Needed: the link between a 3 mm hexagon steel shaft (3.46 mm over corners) and a plastic gear in a small robot's drive.

- The gear has a hexagon socket, 9.9 mm across flats and 5 mm deep. It is pushed on from the outboard end after this part has been fixed, until the socket's floor meets the part's outer face.
- Inboard, a loose gear ends 4.6 mm from that outer face. It turns at a different speed and rubs there; leave it 0.1 mm of play.
- The part's place along the shaft is set at assembly and must then hold. It must come off again for repair.
- Nothing may stand out past the socket's walls.
- Torque: 0.092 N m in work, 0.45 N m when the robot's track jams.
- 4,000 a year.

The socket wants a hexagon, so I start from 10 mm hexagon brass bar: 0.1 mm tight in the plastic, and only the ends and the bore need turning. Brass also makes a good rubbing face for the loose gear. The length is 4.5 mm.

The bore is round, 3.5 mm, and slides over the shaft's corners. An M3 set screw through one side bears on a flat of the shaft; it fixes the place and can be undone. In a jam the flat tries to tilt under the screw at half its width, 0.87 mm, so the screw sees 450 / 0.87 = 520 N. Over 2.6 mm of thread that is about 42 MPa in shear, well within brass.

A 3 mm long screw ends 0.5 mm below the outer flat, so the gear slides over it. A 45° cone on the outboard end leads the tight socket on.

The part in build123d (millimetres):

```python
"""Gear hub. The inboard face lies at z = 0, and z points outboard."""

from build123d import *

LEAD_IN = 0.3  # chamfer of the bore's two ends, and of the flats at the outboard end
M3 = 3
GEAR_HUB_AF = 10
GEAR_HUB_L = 4.5
GEAR_HUB_BORE = 3.5
SET_SCREW_AT = GEAR_HUB_L / 2
UP = (Align.CENTER, Align.CENTER, Align.MIN)


def hexagon(across_flats, z=0):
    with BuildSketch(Plane.XY.offset(z)) as sketch:
        RegularPolygon(across_flats / 2, 6, major_radius=False)
    return sketch.sketch


end = GEAR_HUB_AF / 2 - LEAD_IN
with BuildPart() as hub:
    extrude(hexagon(GEAR_HUB_AF), GEAR_HUB_L)
    Hole(GEAR_HUB_BORE / 2)
    chamfer(hub.edges().filter_by(GeomType.CIRCLE), LEAD_IN)
    Cone(end + GEAR_HUB_L, end, GEAR_HUB_L, align=UP, mode=Mode.INTERSECT)  # leads the final gear on
    with BuildSketch(Plane.XZ):
        with Locations((0, SET_SCREW_AT)):
            Circle(M3 / 2)
    extrude(amount=-GEAR_HUB_AF, mode=Mode.SUBTRACT)

result = hub.part
```
